Please design the ball and stem of a lockable camera mount. All heights are from the ball's centre.

The ball is 30 mm in diameter. It is trapped under a lip with a 22 mm mouth, 10.2 mm above the centre. A brass cup presses from below with about 1.1 kN, and touches the ball only in a ring between 11.5 and 13.7 mm from the cup's axis. The stem tilts 29 degrees every way, and drops to 90 degrees through a slot 10 mm wide.

The camera platform has a 9 mm hole, open downward, from 26 to 34 mm. An M4 screw comes down its middle and ends at 26.2 mm. The platform must not turn on the stem.

Worst load: a 4 kg camera lying on its side, centred 125 mm out. The mount is used outdoors and is turned under drag. We make 200 a year.

Ball and stem are one piece, so no joint lies in the most heavily bent place. The load there is 39 N x 111 mm = 4.3 N m. On a stem of 9 mm that gives about 59 MPa, little for 7075-T6 aluminium, and the stem still passes the 10 mm slot.

Sphere, stem and knurl are turned in one chucking, so they run true to each other. A 25 µm hard anodised layer resists wear from the cup and lip.

The knurled stem is 0.06 mm over the platform's hole. Pressed in, it keeps the platform from turning, and the M4 thread in its end, drilled 12 mm deep, holds the platform down. The screw engages for almost 8 mm.

The bottom of the ball ends in a 10 mm flat. At 29 degrees of tilt its edge is 48.5 degrees from straight down, while the cup begins to bear at 50, so it costs contact only partway down the slot.

The model, in CadQuery:

```python
"""Ball. The stem's knurled end is pressed into the platform, which bears on its flanks."""

from math import sqrt
import cadquery as cq

PRESS = 0.06
BALL_D = 30
BALL_FLAT = 10
STEM_D = 9
STEM_TOP = 34
STEM_TAP = 12

stem = cq.Workplane("XY").circle((STEM_D + PRESS) / 2).extrude(STEM_TOP)

ball = (
    cq.Workplane("XY")
    .sphere(BALL_D / 2)
    .workplane(offset=-sqrt(BALL_D ** 2 - BALL_FLAT ** 2) / 2)
    .split(keepTop=True)
    .union(stem)
    .faces(">Z")
    .workplane(centerOption="CenterOfMass")
    .hole(4, STEM_TAP)  # M4
)

result = ball
```
